The emergency stop button of a fire robot sits outside the hull at the stern, where anyone behind the machine can hit it. Design what carries its box.

- The stern is an upright 6 mm steel wall.
- The box is 68 × 68 mm and weighs about 0.4 kg. Its underside is level, and its centre is 44 mm out from the wall.
- Two M4 screws, 16 mm long, pass down through the box at opposite corners, 26 mm from its centre in both directions. They reach 6 mm below it.
- The cable enters the box on the side facing the wall, so that gap stays open.
- A hard blow or a person's weight on the button: 500 N downwards.
- Rain, foam and hose water. Yearly need: 60.

A plain cantilever plate is enough here. I cut it by laser from 6 mm S235 and weld its inner edge to the stern. The two M4 holes are tapped straight into it, and 6 mm is just what the screws reach.

The plate is 72 mm wide and 82 mm long, so it shows 2 mm beyond the box at each side and 4 mm at the outer end. The 10 mm between box and wall stays free for the cable.

With 500 N at 44 mm, the root sees 500 × 44 / (72 × 6² / 6) = 51 MPa. That needs no gusset, and the underside stays clear.

The part in FreeCAD (millimetres):

```python
"""Stop shelf, drawn in its place on the robot: x points aft, with the stern's outer face at x = 600, and z is up.
STOP_BOX_AT is the middle of the box's underside, and FLOOR_T is the plate's thickness."""

import FreeCAD as App
import Part
from FreeCAD import Vector

SIDES = (-1, 1)
Z = Vector(0, 0, 1)
FLOOR_T = 6
STERN = 600
STOP_BOX_AT = (644, -192, 440)


def holes(shape, spots, d, depth):
    """Holes down from the spots."""
    return shape.cut([Part.makeCylinder(d / 2, depth, spot, -Z) for spot in spots])


def block(x0, x1, y0, y1, z0, z1, r):
    """A block between those bounds, with its upright edges rounded."""
    box = Part.makeBox(x1 - x0, y1 - y0, z1 - z0, Vector(x0, y0, z0))
    upright = [e for e in box.Edges if e.BoundBox.ZLength > (z1 - z0) / 2]
    return box.makeFillet(r, upright)


def make_stop_shelf():
    x, y, z = STOP_BOX_AT
    part = block(STERN, x + 38, y - 36, y + 36, z - FLOOR_T, z, 2)
    return holes(part, [Vector(x + u * 26, y + u * 26, z) for u in SIDES], 4, FLOOR_T)


result = make_stop_shelf()
Part.show(result)
```
